- Carries 9.3 kN, push and pull, between an air cylinder's piston and a fork that drives a valve blade. Stroke 152 mm.
- Datum: the piston's lower face, which rests on the rod.
- Piston: 16 mm bore through a 15 mm web, with an O-ring round the rod at its mouth. The face bears only outside 20.5 mm diameter. Above the web: a 3 mm washer and an M16 locking nut 19.6 mm high.
- Bush: 25 mm bore, with an O-ring; below it a wiper. With the piston at the top, the wiper's lip is 205.5 mm below the datum.
- Fork: M16 thread from 233.5 to 254.5 mm below the datum, adjustable by 2 mm, with an 8 mm lock nut on top.
- The rod is pushed down through the seals on assembly and must be held against turning.
- Damp air, hosing outside. 1,500 a year.

The piston's bearing face settles the diameter. At 24.95 mm the shoulder bears from 20.5 mm outward, 159 mm², so 9.3 kN gives 59 MPa; a 20 mm rod would not reach that face at all. It also runs with 0.05 mm of clearance in the bush.

304 bar resists the hosing. It is turned, then ground and polished where the seals run. The weakest section is the 13 mm thread relief at the lower end: 9,300 / 133 = 70 MPa.

The stub is 39 mm long, enough for web, washer and nut. Its first 15 mm is plain at 15.95 mm, to centre the piston and give the O-ring a smooth seat.

The lower end stops 252.5 mm below the datum, 19 mm into the fork. Above its thread, spanner flats 18 mm across lie on a 21 mm neck, so their edges cannot cut the seals on the way through. A 5 mm cone leads up to full diameter and ends 2 mm below the wiper's lip at the top of the stroke.

The part in CadQuery (millimetres):

```python
"""Piston rod. Origin: the lower end."""

import cadquery as cq

PIN_Y = 202
CLEVIS_CROTCH = 15
FIT = 0.05  # clearance, off the shaft
TUBE_Y = 461
LOWER_SPIGOT = 12
PISTON_WEB = 15
BUFFER_LIP = (106, 1.5)
ROD_D, ROD_THREAD, ROD_NOSE, ROD_STUB, RELIEF = 25, (16, 2), 33, 39, (13, 4)
ROD_NECK_D, FLATS_AF, FLATS_L, ROD_CONE = 21, 18, 7, 5  # the flats lie on a neck that clears the seals; a cone leads the rod in
SETTING = 2  # the rod screws in or out so far to set the seat's squeeze
EDGE = 1
SIDES = (1, -1)
PISTON_Y = TUBE_Y + LOWER_SPIGOT - BUFFER_LIP[1]
ROD_Y = PIN_Y + CLEVIS_CROTCH + SETTING
ROD_L = PISTON_Y - ROD_Y

thread, (neck, relief) = ROD_THREAD[0], RELIEF
r, cone = (ROD_D - FIT) / 2, ROD_NOSE + FLATS_L
top, bevel = ROD_L + ROD_STUB, 1.5 * EDGE

rod = (
    cq.Workplane("XZ")
    .polyline(
        [
            (0, 0),
            (thread / 2 - bevel, 0),
            (thread / 2, bevel),
            (thread / 2, ROD_NOSE - relief),
            (neck / 2, ROD_NOSE - relief),
            (neck / 2, ROD_NOSE),
            (ROD_NECK_D / 2, ROD_NOSE),
            (ROD_NECK_D / 2, cone),
            (r, cone + ROD_CONE),
            (r, ROD_L),
            ((thread - FIT) / 2, ROD_L),
            ((thread - FIT) / 2, ROD_L + PISTON_WEB),
            (thread / 2, ROD_L + PISTON_WEB),
            (thread / 2, top - bevel),
            (thread / 2 - bevel, top),
            (0, top),
        ]
    )
    .close()
    .revolve(360, (0, 0, 0), (0, 1, 0))
)

flats = (
    cq.Workplane("XY", origin=(0, 0, ROD_NOSE))
    .pushPoints([(0, s * (FLATS_AF + ROD_D) / 2) for s in SIDES])
    .rect(ROD_D, ROD_D)
    .extrude(FLATS_L)
)

result = rod.cut(flats)
```
